- What it does: gives one lower clip of a snap-on cover a round pin to snap onto and turn about.
- Datum: the middle of the hinge axis, which runs sideways.
- Above: the underside of a 2 mm steel ledge, 12.5 mm up, with holes for 2.9 x 9.5 mm screws from above at ±15 mm.
- Clip: 22 mm wide, pushed on from the front; bore 5.7 mm, mouth 4.9 mm. It must be kept from sliding sideways and guided in from about 3 mm off centre.
- The same clip grips a 6 mm bar at the cover's top edge; this end must hold harder.
- Room: 6 mm below the axis, 9.5 mm in front to the cover's back, 16 mm behind.
- Worst load: the cover dropped open, estimated at 200 N on the clip.
- Indoors, near live equipment. Quantity: 8,000 a year.

The pin is 6.2 mm thick, so the clip's jaws spread further than on the 6 mm bar and hold harder. It is held at both ends between two posts, 23 mm apart, which leaves the 22 mm clip 0.5 mm a side.

With 200 N spread along it, the pin sees about 200 × 23 / 8 = 575 N·mm, or 25 MPa. Flame-retardant PC-ABS carries that, so no metal pin has to be fitted.

The 7 mm posts run from the ledge to 3.5 mm below the axis. Each has a pointed nose towards the cover. The noses' slanting flanks centre a clip that arrives about 3 mm aside, and their rounded tips stop short of the cover.

The tool parts through the pin's axis, so the pin needs no slide. Core pins run right through the posts: they form the screw pilots and leave walls of about 2.3 mm round them. The noses and the solid 6.2 mm pin stay thicker, and may sink a little. The screws go 7.5 mm deep, and bite fully over about 5 mm, behind their points.

The model, in OpenSCAD:

```openscad
// Pivot block. Pivot block, upside down: its pin lies along x, in the mould's parting.

$fn = 96;

PLAY = 0.5;  // a side, between the clip and the posts
DRAFT = 1;
PILOT_D = 2.4;
CLIP_W = 22;
LEDGE_RISE = 12.5;
PIN_D = 6.2;  // stouter than the 6 mm bar at the cover's top edge, so that the lower clips hold harder than the upper ones
// the posts' pointed noses steer the clip between them
POST_D = 7;
POST_DROP = 3.5;
NOSE_L = 9;
NOSE_R = 1;
POST_PITCH = CLIP_W + 2 * PLAY + POST_D;
eps = 0.01;

// Radius r, narrowed by the draft over a height.
function drafted(r, height) = r - height * tan(DRAFT / 2);

// They run right through the posts, and core them out.
module block_pilots() {
    height = LEDGE_RISE + POST_DROP;
    for (x = [-POST_PITCH / 2, POST_PITCH / 2])
        translate([x, 0, -LEDGE_RISE - eps])
            cylinder(
                h = height + 2 * eps,
                r1 = drafted(PILOT_D / 2, -eps),
                r2 = drafted(PILOT_D / 2, height + eps)
            );
}

lead = asin(POST_D / 2 / NOSE_L);
nose_y = -NOSE_L + NOSE_R / sin(lead);  // centre of the nose's rounding

// One post from the parting to the given height, drafted.
module half_post(height) {
    hull() {
        cylinder(h = height, r1 = POST_D / 2, r2 = drafted(POST_D / 2, height));
        translate([0, nose_y, 0])
            cylinder(h = height, r1 = NOSE_R, r2 = drafted(NOSE_R, height));
    }
}

module post() {
    half_post(POST_DROP);
    mirror([0, 0, 1]) half_post(LEDGE_RISE);
}

module block() {
    difference() {
        union() {
            rotate([0, 90, 0])
                cylinder(h = POST_PITCH, d = PIN_D, center = true);
            translate([-POST_PITCH / 2, 0, 0]) post();
            translate([POST_PITCH / 2, 0, 0]) post();
        }
        block_pilots();
    }
}

block();
```
